We need the guard that surrounds four propellers of a quadcopter flown close to people, and that it lands on. Datum: centre of the craft, floor z = 0, nose toward -y.

Propellers: 51 mm, axes at (±32.5, ±32.5), blades between z = 7.2 and 12.5. Air enters from above.

It hangs from M2 threads whose seats are at z = 13: four at 24.7 mm on the axes, two at (±9, -56), one at (0, 47.3). Screws come from below, with heads 3.5 x 1.7 mm. A tie plate lies against the four inner points at z = 6.6.

A 14 mm camera pivots at (0, -48.5, 18.25), from level to 30 degrees up, and must stop there. Its case reaches from 2.4 mm ahead of the pivot to 5 mm behind it. Its lens is 11.6 mm across and reaches 8.8 mm ahead of the pivot. With its side mounts and screws it is 21 mm wide.

Loads: 20 N straight back on the nose; landings at 185 g. Stay within 140 mm square. Yearly need: 1,000.

Bumps and landings call for a tough plastic, and 1,000 a year pays for a mould, so the guard is one polycarbonate moulding that opens along z with 1 degree of draft.

Each ring has a 53.4 mm bore, 1.2 mm clear of the blade tips, and a 1.1 mm wall. The bore is straight to z = 10, then flares to a 60.2 mm lip for the incoming air. The lip's edge is a bead, which stiffens it. The whole is 125.2 mm square.

Bridges, curved webs and a nose bar join the rings. Pockets keep the bridges and bar from becoming thick lumps. The bosses are 5.9 mm across; at nose and tail, 3.9 mm wells sink the screw heads.

Beside the camera, both front lips are cut down to z = 11. The nose bar has a saddle for the lens and two small stops at 30 degrees. The saddle dips to z = 12.15 over the bar's two middle pockets, so these end at z = 11, which leaves a roof of 1.15 mm. At the other pockets' depth, 0.8 mm more, the roof would thin to 0.4 mm, which polycarbonate may not fill. Four tabs, 6.6 mm tall, reach the floor on the outer corners.

The model, in CadQuery:

```python
"""Guard."""

import math
import cadquery as cq

MOTOR_XY = 32.5  # each rotor axis from both centre lines
MOTOR_REACH = MOTOR_XY * math.sqrt(2)
UNDER_Z = 23.5
INNER_POST, NOSE_X, NOSE_Y, TAIL_Y = 24.7, 9, -56, 47.3
M2_CLEAR = 2.2
RING_Z, WEB_Z, LIP_Z, FLARE_Z = 6.6, 13, 13.8, 10
BORE_R, RING_WALL, LIP_R, LIP_LAND = 26.7, 1.1, 30.1, 0.6
HOOP_Z = 12.4  # the lip ends in a bead, which stiffens the ring against a bump
DRAFT = 1
WEB_APEX, WEB_R = 48.5, 33
BOSS_D, POCKET_ROOF, WELL_D, WELL_ROOF = 5.9, 1.2, 3.9, 1.5
NOSE_FRONT, NOSE_BACK, NOSE_BACK_R, TILT_STOP_X = -58.2, -54.2, 24, 4.7
FOOT_TOP_W, FOOT_TIP_W = 11.6, 7.6
NOTCH_Z, NOTCH_FROM, NOTCH_SPAN = 11, 16, 21  # the front lips are cut down beside the camera
ROTORS = {  # side, end, hand (+1 anticlockwise from above), angle at rest
    "front left": (1, -1, -1, -4),
    "front right": (-1, -1, 1, 33),
    "rear left": (1, 1, 1, -26),
    "rear right": (-1, 1, -1, 20),
}
CAM_FRONT = 2.4
LENS_D = 11.6
CAM_Y = -48.5
CAM_Z = (UNDER_Z + WEB_Z) / 2
CAM_TILT_MOST = 30
ON_FLOOR = (True, True, False)
MOTOR_SPOTS = [(a * MOTOR_XY, b * MOTOR_XY) for a, b, _, _ in ROTORS.values()]
NOSE_SPOTS = [(NOSE_X, NOSE_Y), (-NOSE_X, NOSE_Y)]


def cross(radius):
    """Four places on the axes: left, rear, right, front."""
    return [(radius, 0), (0, radius), (-radius, 0), (0, -radius)]


def both_sides(half):
    """A half outline (x, y, corner radius) and its mirror image."""
    return half + [(-x, y, r) for x, y, r in reversed(half) if x]


def outline(corners):
    """A sketch through corners (x, y, radius), each rounded by its own radius."""
    points = [c[:2] for c in corners]
    sketch = cq.Sketch().polygon(points + points[:1])
    for x, y, radius in corners:
        if radius:
            corner = cq.selectors.NearestToPointSelector((x, y, 0))
            sketch = sketch.reset().vertices(corner).fillet(radius)
    return sketch.reset()


def lathed(profile, arc=360):
    """A solid turned about z from corners (radius, z)."""
    return cq.Workplane("XZ").polyline(profile).close().revolve(arc, (0, 0, 0), (0, 1, 0))


def copies(places, part):
    """The part at each place of a workplane."""
    return places.eachpoint(lambda loc: part.val().moved(loc))


def at_spots(spots, part):
    return copies(cq.Workplane("XY").pushPoints(spots), part)


def lean(height):
    return height * math.tan(math.radians(DRAFT))


def duct_wall(offset):
    """Foot and head of the duct's straight part, offset from its bore."""
    return (BORE_R + offset, RING_Z), (BORE_R + offset + lean(FLARE_Z - RING_Z), FLARE_Z)


def duct():
    """One ring: a straight throat under a bell mouth."""
    (bore_foot, bore_head), (skin_foot, skin_head) = duct_wall(0), duct_wall(RING_WALL)
    bore = (
        cq.Workplane("XZ")
        .moveTo(0, RING_Z)
        .lineTo(*bore_foot)
        .lineTo(*bore_head)
        .tangentArcPoint((LIP_R - LIP_LAND, LIP_Z), relative=False)
        .lineTo(0, LIP_Z)
        .close()
        .revolve(360, (0, 0, 0), (0, 1, 0))
    )
    skin = (
        cq.Workplane("XZ")
        .moveTo(0, RING_Z)
        .lineTo(*skin_foot)
        .lineTo(*skin_head)
        .tangentArcPoint((LIP_R - lean(WEB_Z - HOOP_Z), HOOP_Z), relative=False)
        .lineTo(LIP_R, WEB_Z)
        .lineTo(LIP_R, LIP_Z)
        .lineTo(0, LIP_Z)
        .close()
        .revolve(360, (0, 0, 0), (0, 1, 0))
    )
    return skin.cut(bore)


def duct_room():
    """The inside of a ring, as far as the middle of its wall."""
    foot, head = duct_wall(RING_WALL / 2)
    return lathed([(0, RING_Z), foot, head, (BORE_R + 1.2, 11.8), (BORE_R + 2.4, WEB_Z), (BORE_R + 2.4, LIP_Z + 1), (0, LIP_Z + 1)])


def drafted_round(radius, hollow=False):
    """A boss from the webs' top to their foot, or the room that a curved web leaves free."""
    slim = lean(WEB_Z - RING_Z) * (-1 if hollow else 1)
    return lathed([(0, RING_Z), (radius - slim, RING_Z), (radius, WEB_Z), (0, WEB_Z)])


def core_pocket(mouth, roof=POCKET_ROOF):
    """A drafted pocket in a web, open below."""
    depth = WEB_Z - RING_Z - roof
    return cq.Workplane("XY", origin=(0, 0, RING_Z)).placeSketch(mouth).extrude(depth, taper=DRAFT)


def landing_foot():
    tab = outline(both_sides([(FOOT_TOP_W, RING_Z + 1, 0), (FOOT_TOP_W, RING_Z, 0), (FOOT_TOP_W / 2, RING_Z, 4), (FOOT_TIP_W / 2, 0, 2)]))
    wall = lathed([(BORE_R, RING_Z), (BORE_R + lean(RING_Z), 0), (BORE_R + RING_WALL - lean(RING_Z), 0), (BORE_R + RING_WALL, RING_Z)])
    return (
        cq.Workplane("YZ")
        .placeSketch(tab)
        .extrude(LIP_R)
        .intersect(wall.rotate((0, 0, 0), (0, 0, 1), 180))
    )


def inner_bridge():
    """Joins two rings under an inner post."""
    outer, inner, boss = drafted_round(9, True), drafted_round(16, True), drafted_round(BOSS_D / 2)
    bridge = (
        cq.Workplane("XY", origin=(INNER_POST + 0.5, 0, RING_Z))
        .box(10, 17, WEB_Z - RING_Z, centered=ON_FLOOR)
        .cut(outer.translate((INNER_POST + 2.2 + 9, 0, 0)))
        .cut(inner.translate((INNER_POST - 1.9 - 16, 0, 0)))
        .union(boss.translate((INNER_POST, 0, 0)))
    )
    for s in (1, -1):
        mouth = outline([(INNER_POST + x, s * y, 0.5) for x, y in ((-1.2, 3), (1.7, 3), (3.1, 5.3), (-2.5, 6.9))])
        bridge = bridge.cut(core_pocket(mouth))
    return bridge


def outer_web():
    """The curved band between two rings."""
    slim, half = lean(WEB_Z - RING_Z), RING_WALL / 2 + 0.1
    band = lathed([(WEB_R - half + slim, RING_Z), (WEB_R + half - slim, RING_Z), (WEB_R + half, WEB_Z), (WEB_R - half, WEB_Z)], 64)
    return band.rotate((0, 0, 0), (0, 0, 1), 180 - 32).translate((WEB_APEX + WEB_R, 0, 0))


def nose_bar():
    back, boss = drafted_round(NOSE_BACK_R, True), drafted_round(BOSS_D / 2)
    most = math.radians(CAM_TILT_MOST)
    stop_y = CAM_Y - (CAM_FRONT + (CAM_Z - LIP_Z) * math.sin(most)) / math.cos(most)
    channel = core_pocket(cq.Sketch().rect(5.4, 1.9).vertices().fillet(0.6).reset(), roof=2)  # the lens's saddle takes 0.85 of this roof
    bar = (
        cq.Workplane("XY", origin=(0, NOSE_FRONT + 9 / 2, WEB_Z))
        .rect(50, 9)
        .extrude(RING_Z - WEB_Z, taper=DRAFT)
        .cut(back.translate((0, NOSE_BACK + NOSE_BACK_R, 0)))
        .union(at_spots(NOSE_SPOTS, boss))
        .cut(at_spots([(3.2, NOSE_Y - 0.2), (-3.2, NOSE_Y - 0.2)], channel))
    )
    for s in (1, -1):
        gusset = outline([(s * 12, NOSE_FRONT + 1.1, 0.5), (s * 20.5, NOSE_FRONT + 1.1, 0.4), (s * 12.2, -51.2, 0.5)])
        bar = bar.cut(core_pocket(gusset))
    stops = (  # the camera's upper stop
        cq.Workplane("XY", origin=(0, stop_y - 2 / 2, WEB_Z))
        .pushPoints([(TILT_STOP_X, 0), (-TILT_STOP_X, 0)])
        .box(1.8, 2, LIP_Z - WEB_Z, centered=ON_FLOOR)
    )
    return bar.union(stops)


def camera_reliefs():
    """Room for the tilting camera: a notch in each front lip, and a saddle in the nose bar for the lens."""
    notch = lathed([(BORE_R - 1, NOTCH_Z), (LIP_R + 0.3, NOTCH_Z), (LIP_R + 0.3, LIP_Z + 1), (BORE_R - 1, LIP_Z + 1)], NOTCH_SPAN)
    saddle = cq.Workplane("XZ", origin=(0, NOSE_Y, CAM_Z)).circle(LENS_D / 2 + 0.3).extrude(3, both=True)
    return [
        notch.rotate((0, 0, 0), (0, 0, 1), -NOTCH_FROM - NOTCH_SPAN).translate((-MOTOR_XY, -MOTOR_XY, 0)),
        notch.rotate((0, 0, 0), (0, 0, 1), 180 + NOTCH_FROM).translate((MOTOR_XY, -MOTOR_XY, 0)),
        saddle,
    ]


WELL_SPOTS = NOSE_SPOTS + [(0, TAIL_Y)]  # their screws sink into the bosses


def make_guard():
    boss = drafted_round(BOSS_D / 2)
    well = lathed([(0, RING_Z), (WELL_D / 2, RING_Z), (WELL_D / 2 - lean(WEB_Z - RING_Z - WELL_ROOF), WEB_Z - WELL_ROOF), (0, WEB_Z - WELL_ROOF)])
    hole = drafted_round(M2_CLEAR / 2, hollow=True)
    corners = cq.Workplane("XY").polarArray(MOTOR_REACH, 45, 360, 4)
    guard = (
        cq.Workplane("XY")
        .union(copies(cq.Workplane("XY").polarArray(0, 0, 360, 4), inner_bridge()))
        .union(copies(cq.Workplane("XY").polarArray(0, 0, 180, 3), outer_web()))
        .union(nose_bar())
        .union(boss.translate((0, TAIL_Y, 0)))
        .cut(at_spots(MOTOR_SPOTS, duct_room()))
        .union(copies(corners, duct()))
        .union(copies(corners, landing_foot()))
    )
    for relief in camera_reliefs():
        guard = guard.cut(relief)
    return guard.cut(at_spots(WELL_SPOTS, well)).cut(at_spots(cross(INNER_POST) + WELL_SPOTS, hole))


result = make_guard()
```
